This part joins the handle of a hand-pumped 10 t press to its pump. The user pushes with up to 450 N, 411 mm above the pivot.

Take the pivot as datum, z along the handle and x away from the pump:

- Pivot: 10 mm pin through a 14 mm wide lug of 10 mm radius.
- Drive: 10 mm pin at x -11.8, z 23.2, through the plunger's 13 mm wide head. It carries up to 8 kN. As the lever swings, the plunger's head reaches back to x 0.7.
- Handle: 20 mm tube on x 15, its lower end at z 17, with a 3.5 mm cross hole 8 mm up.
- Pump face: x -26 with the handle upright.

The lever swings 54° outward from upright. There it must land on the lug's flat, at x 12, z -14 to -5.

Both pins must come out for service. Damp air, oil. 2,000 a year.

Two pins and a tube have to meet in one stiff piece, with a fork on one side and a deep seat on the other. Sand-cast ductile iron gives the outline and the round back without machining, and it bends before it breaks. The casting parts down the middle, with 1.5° draft.

The fork is milled 16 mm wide, which leaves 1 mm each side of the lug. Its cheeks are 6 mm thick, so the drive pin bears on them with 8,000 / (2 x 6 x 10) = 67 MPa. The fork's floor at x 12 is also the outer stop. Above z 15 the floor stands at x 1.5, which clears the plunger's head by 0.8 mm. Its 6.5 mm inside corners suit a 13 mm cutter.

The handle sits in a plain 20.2 mm bore, 30 mm deep. The push makes 450 N x 379 mm = 171 Nm about the seat's middle, a peak pressure of 6 x 171,000 / (20 x 30²) = 57 MPa. A 3 mm cross pin only keeps the tube in.

The lower front corner is rounded to 6 mm, so it swings past the pump face with 2 mm to spare.

CAD program (build123d, mm):

```python
"""Handle socket."""

from math import cos, radians, sin
from build123d import *

DRAFT = 1.5
CAST_STOCK = 2
LUG_R = 10
SWING = 54
CRANK = 26
SOCKET_W, SOCKET_FRONT, SOCKET_TOP, SOCKET_BOTTOM, HANDLE_X = 28, -21, 47, -16, 15
FORK_W, FORK_FLOOR, FORK_STEP, FORK_R = 16, 1.5, 15, 6.5
LEVER_PIN_D = 10
HANDLE_SEAT = 20.2
HANDLE_IN = 30
HANDLE_PIN_AT = 8
CRANK_X, CRANK_Z = -CRANK * sin(radians(SWING / 2)), CRANK * cos(radians(SWING / 2))
HEEL = LUG_R + 2  # the fork's floor lies flat on the lug's milled nose at full swing
SPRING_PIN = 3
TO_RIGHT = Rot(0, 90, 0)
TO_FRONT = Rot(90, 0, 0)


def socket_casting():
    """The handle socket as cast, parted on y = 0, with its origin on the pivot."""
    top = SOCKET_TOP + CAST_STOCK
    with BuildPart() as half:
        with BuildSketch() as side:
            with Locations((SOCKET_FRONT, SOCKET_BOTTOM)):
                Rectangle(2 * SOCKET_W, top - SOCKET_BOTTOM, align=Align.MIN)
            fillet(side.vertices().sort_by_distance((SOCKET_FRONT, SOCKET_BOTTOM))[0], 6)
        extrude(amount=SOCKET_W / 2, taper=DRAFT)
    with BuildPart() as casting:
        add(TO_FRONT * half.part)
        mirror(about=Plane.XZ)
        with BuildSketch():  # round back
            with Locations((HANDLE_X, 0)):
                Circle(SOCKET_W / 2)
                Rectangle(2 * SOCKET_W, SOCKET_W, align=(Align.MAX, Align.CENTER))
        extrude(amount=top, both=True, mode=Mode.INTERSECT)
    return casting.part


with BuildPart() as socket:
    add(socket_casting())
    split(bisect_by=Plane.XY.offset(SOCKET_TOP), keep=Keep.BOTTOM)
    with BuildSketch(Plane.XZ):  # fork for the lug and the plunger
        Polygon((SOCKET_FRONT, SOCKET_BOTTOM), (HEEL, SOCKET_BOTTOM), (HEEL, FORK_STEP), (FORK_FLOOR, FORK_STEP),
                (FORK_FLOOR, SOCKET_TOP), (SOCKET_FRONT, SOCKET_TOP), align=None)
    fork = extrude(amount=FORK_W / 2, both=True, mode=Mode.PRIVATE)
    add(fork.fillet(FORK_R, fork.edges().filter_by(Axis.X).group_by(Axis.Z)[1]), mode=Mode.SUBTRACT)
    with Locations([Pos(x, -SOCKET_W / 2, z) * TO_FRONT for x, z in ((0, 0), (CRANK_X, CRANK_Z))]):
        CounterSinkHole(LEVER_PIN_D / 2, LEVER_PIN_D / 2 + 0.5, counter_sink_angle=90)
    with Locations((HANDLE_X, 0, SOCKET_TOP)):  # a plain seat takes the handle's bending
        Hole(HANDLE_SEAT / 2, HANDLE_IN)
    with Locations(Pos(HANDLE_X, 0, SOCKET_TOP - HANDLE_IN + HANDLE_PIN_AT) * TO_RIGHT):  # a pin in line with the push keeps it in
        Hole(SPRING_PIN / 2)

result = socket.part
```
